- Closes the open outer end of a drone's arm and guides the motor's wires into it.
- The arm is a tube with an 18 mm bore and a plain sawn end. Other parts sit flush with that end, so nothing may stand out round the rim.
- Three wires in one flat sleeve, 7 × 4.4 mm, enter on the tube's axis after a tight bend. They must not chafe.
- It is pushed in by hand, without glue, and stays put through propeller vibration.
- Dry outdoor use, 2,000 a year.

With no room for a flange, the cap has to hold from inside the bore. I make it a 10 mm deep cup whose wall is slit into six fingers. They flare to a bead 18.6 mm across near their tips, so each is pressed in 0.3 mm by the 18 mm bore. The tips go in first and, only 17.6 mm across, start easily; the face, 17.7 mm across, follows until it is flush with the tube's end.

The fingers are about 1.4 mm thick and bend over some 6.8 mm, a strain of 1.5 × 1.4 × 0.3 / 6.8² = 1.4 %, which ABS stands. The 8 mm hole passes the sleeve, and its outer edge is chamfered 0.6 mm where the wires bend in. It is moulded, parted at the bead, with the core forming the inside and the slits.

CAD program (CadQuery, mm):

```python
"""End cap. Six flared fingers spring into the tube's bore"""

import cadquery as cq

DRAFT = 1
TUBE_D = 20
TUBE_WALL = 1
CAP_L, CAP_BEAD, CAP_WALL, CAP_HOLE, CAP_PRESS = 10, 8.5, 1.4, 8, 0.6


def end_cap_form():
    bore = TUBE_D / 2 - TUBE_WALL
    return turned((0, 0), (bore - 0.15, 0), (bore + CAP_PRESS / 2, CAP_BEAD), (bore - 0.2, CAP_L), (0, CAP_L))


def turned(*profile):
    """A round part from its half section of (radius, height) corners."""
    return cq.Workplane("XZ").polyline(profile).close().revolve(360, (0, 0, 0), (0, 1, 0))


inside = TUBE_D / 2 - TUBE_WALL - CAP_WALL
cap = end_cap_form().cut(
    turned((0, 0), (CAP_HOLE / 2 + 0.6, 0), (CAP_HOLE / 2, 0.6), (CAP_HOLE / 2, CAP_WALL), (inside, CAP_WALL), (inside + 0.3, CAP_L), (0, CAP_L))
)
cap = (
    cap.copyWorkplane(cq.Workplane("XY", origin=(0, 0, CAP_L)))
    .polarArray(inside, 30, 360, 6)
    .rect(6, 2)
    .cutBlind(CAP_WALL + 0.3 - CAP_L, taper=DRAFT)
)

result = cap
```
